A blade antenna of 25 g hangs beside a spraying drone's frame, and this piece carries it on the outer wall of a 50 mm high beam. The wall has four M3 threads, 30 mm apart along the beam and 36 mm apart in height, and in their middle a lead hole whose grommet is 9 mm across and stands 1.5 mm proud. The antenna has an M6 stud 8 mm long, pointing up, with its lead leaving through the stud, and a shank 16 mm across that must hang clear of the beam and the screw heads. The lead must reach the hole without lying outside. Vibration and wet spray are constant; 1,000 pieces are needed a year.

The lead has to turn from the stud into the beam under cover, so the mount is a small block with two bores that meet. It is milled from 6061-T6, tumbled and anodised.

A 40 x 46 x 3 mm plate takes the four screws. From it a 20 x 28 mm block stands out to 20 mm. The M6 thread enters from below, 12 mm from the beam's face, so the 16 mm shank seats on the block and hangs 4 mm off the beam and 1 mm off the plate. A 10 mm bore from the back, 16 mm deep, clears the grommet and crosses the end of the thread, which opens the lead's way. About 9 mm of thread is left for the 8 mm stud. The screws sit at the plate's corners, where their heads clear the block by about 5 mm.

The model, in FreeCAD:

```python
"""Antenna mount. z points away from the side beam, y up."""

import FreeCAD as App
import Part
from FreeCAD import Vector

BEAM_ROW = 18  # the upper and lower screw rows
ANTENNA_PITCH = 30
ANTENNA_OUT = 12
MOUNT_PLATE, MOUNT_BLOCK = (40, 46, 3), (20, 28, 20)
LEAD_GROMMET = (6, 4, 9, 1.5)


def both(x, y):
    """The four places mirrored about both axes."""
    return [(i * x, j * y) for i in (1, -1) for j in (1, -1)]


def rounded_box(length, width, height, radius):
    """A box centred on the z axis, standing on z = 0, with rounded upright edges."""
    box = Part.makeBox(length, width, height, Vector(-length / 2, -width / 2, 0))
    return box.makeFillet(radius, [e for e in box.Edges if e.BoundBox.ZLength > height / 2])


def bore(shape, d, depth, at, way, tap=False):
    """Cuts a hole that goes down from at, against way. A blind tapped one has its tap drill's run-out below the thread."""
    down = way * -1
    shape = shape.cut(Part.makeCylinder(d / 2, depth, at, down))
    if tap:
        shape = shape.cut(Part.makeCylinder((d - PITCH[d]) / 2, depth + 3 * PITCH[d], at, down))
    return shape


PITCH = {3: 0.5, 4: 0.7, 5: 0.8, 6: 1, 8: 1.25}

mount = rounded_box(*MOUNT_PLATE, 4)
for x, y in both(ANTENNA_PITCH / 2, BEAM_ROW):
    mount = mount.cut(Part.makeCylinder(3.4 / 2, MOUNT_PLATE[2], Vector(x, y, 0)))
mount = mount.fuse(rounded_box(*MOUNT_BLOCK, 4)).removeSplitter()
mount = bore(mount, LEAD_GROMMET[2] + 1, 16, Vector(0, 0, 0), Vector(0, 0, -1))  # the aerial's lead and its grommet
mount = bore(mount, 6, MOUNT_BLOCK[1] / 2 - 3, Vector(0, -MOUNT_BLOCK[1] / 2, ANTENNA_OUT), Vector(0, -1, 0), tap=True)

result = mount.removeSplitter()
Part.show(result)
```
